A column beside a stage's rail carries three slot sensors and stops the carriage. x runs forward from the buffer's free face, y from the rail's centreline, z from the base's top.

- Buffer: stick-on pad, 4 thick, 10 × 20 high, centred at y 15, z 20. The carriage hits it between y 10 and 15 with 340 N.
- A guide block reaches x 3 as the pad is squeezed, up to y 12.5 and z 9.
- Sensors: on a face at x 13.5, M2 screws at y 17.5, z 30.5 ± 4 and 44.5 ± 4; bodies 13.4 high.
- Moving blades reach y 9.
- Base: one M5 screw from below at x 8.5, y 15; the base's edge is at y 21.
- The sensors' leads need a clip, M3, on the far side at z 16.
- A hand may push the top with 100 N.
- Room up to z 56; 100 a year.

With one screw the post could turn, so a lip 3 mm thick hooks 4 mm down over the base's edge. The section is 10 × 14 mm. Its front face stands at x 3.5, which leaves the guide block 0.5 mm at the worst squeeze, and its near side at y 10 clears the blades by 1 mm.

The carriage tips the foot with 340 × 20 = 6.8 N m. An M5 at about 4.1 kN keeps a 10 mm foot closed to 4,100 × 10 / 6 = 6.8 N m. That leaves no margin, but the room in front of the post is taken. Past that point the foot only starts to gape, and the post doesn't fall over.

A seat 0.5 mm deep keeps the pad from creeping up or down; it's open at both sides, so sideways only the adhesive holds the pad. The top, at z 52, just covers the upper sensor. I mill it from 6061-T6: outline and notch first, then the seat, with the foot and sensor threads drilled in a jig.

CAD program (CadQuery, mm):

```python
"""Sensor post. The origin is under the middle of its far face, 10 below the base's top: x 8.5, y 24, z -10 in the brief."""

import cadquery as cq

EDGE = 0.4  # chamfer on the edges of milled pieces
LEAD_IN = 0.3  # chamfer at the mouths of holes
PITCH = {1.6: 0.35, 2: 0.4, 2.5: 0.45, 3: 0.5, 4: 0.7, 5: 0.8}
HEIGHT = 51
BASE_W, BASE_T, REBATE = 42, 10, 1
FOOT_Z = BASE_T - REBATE
PLATE_H = HEIGHT - FOOT_Z
AXIS_Z = FOOT_Z + PLATE_H / 2
POST_T = 10
POST_Y = 10
POST_W = 14
POST_TOP = 62
POST_FOOT, POST_SCREW_Y = 6, 15  # screwed from below; a lip over the base's far edge keeps it from turning
POST_BACK = POST_Y + POST_W
SENSOR_PITCH = 8
SENSOR_Y = 17.5
LIMIT_Z = 54.5
HOME_Z = 40.5
SENSOR_HOLES = [(0, -SENSOR_PITCH / 2), (0, SENSOR_PITCH / 2)]
CLIP_Z = 26
BUFFER_H = 20
BUFFER_SEAT = 0.5
BUFFER_PLAY = 0.5
DOWN = (0, 0, -1)
RIGHT = (1, 0, 0)
FAR = (0, 1, 0)
STANDING = (True, True, False)


class Holes:
    """Like tapped holes in one face."""

    def __init__(self, name, d, depth, face, at):
        self.name = name
        self.d = d
        self.depth = depth
        self.face = face
        self.at = at

    @property
    def pilot(self):
        """Diameter and depth of the drill that goes before a tap."""
        return self.d - PITCH[self.d], self.depth + 2 * PITCH[self.d]


SENSOR_POST_HOLES = [
    Holes("sensor screws", 2, 5, RIGHT, [(POST_T / 2, SENSOR_Y - POST_BACK, level + z) for level in (LIMIT_Z, HOME_Z) for _, z in SENSOR_HOLES]),
    Holes("foot screw", 5, 9, DOWN, [(0, POST_SCREW_Y - POST_BACK, BASE_T)]),
    Holes("cable clip screw", 3, 7, FAR, [(0, 0, CLIP_Z)]),
]


def bar(length, width, height):
    """A milled block standing on z = 0, chamfered all round."""
    return (
        cq.Workplane("XY")
        .box(length, width, height, centered=STANDING)
        .edges("|Z").chamfer(EDGE)
        .faces("<Z or >Z").edges().chamfer(EDGE)
    )


def drill(body, table):
    """Cuts a table of holes into a part."""
    for holes in table:
        for point in holes.at:
            mouth = cq.Workplane(cq.Plane(origin=point, normal=holes.face))
            body = body.copyWorkplane(mouth).cskHole(holes.d, holes.d + 2 * LEAD_IN, 90, depth=holes.depth)
            body = body.copyWorkplane(mouth).hole(*holes.pilot)
    return body


# notch for the base's edge
notch = cq.Workplane("XY", origin=(0, -POST_BACK, 0)).box(POST_T, BASE_W, BASE_T, centered=STANDING)
# seat for the front buffer
seat = cq.Workplane("XY", origin=(-POST_T / 2, -POST_W / 2, AXIS_Z)).box(2 * BUFFER_SEAT, POST_W, BUFFER_H + BUFFER_PLAY)

post = (
    bar(POST_T, POST_W, POST_TOP - POST_FOOT)
    .translate((0, -POST_W / 2, POST_FOOT))
    .cut(notch)
    .cut(seat)
)

result = drill(post, SENSOR_POST_HOLES)
```
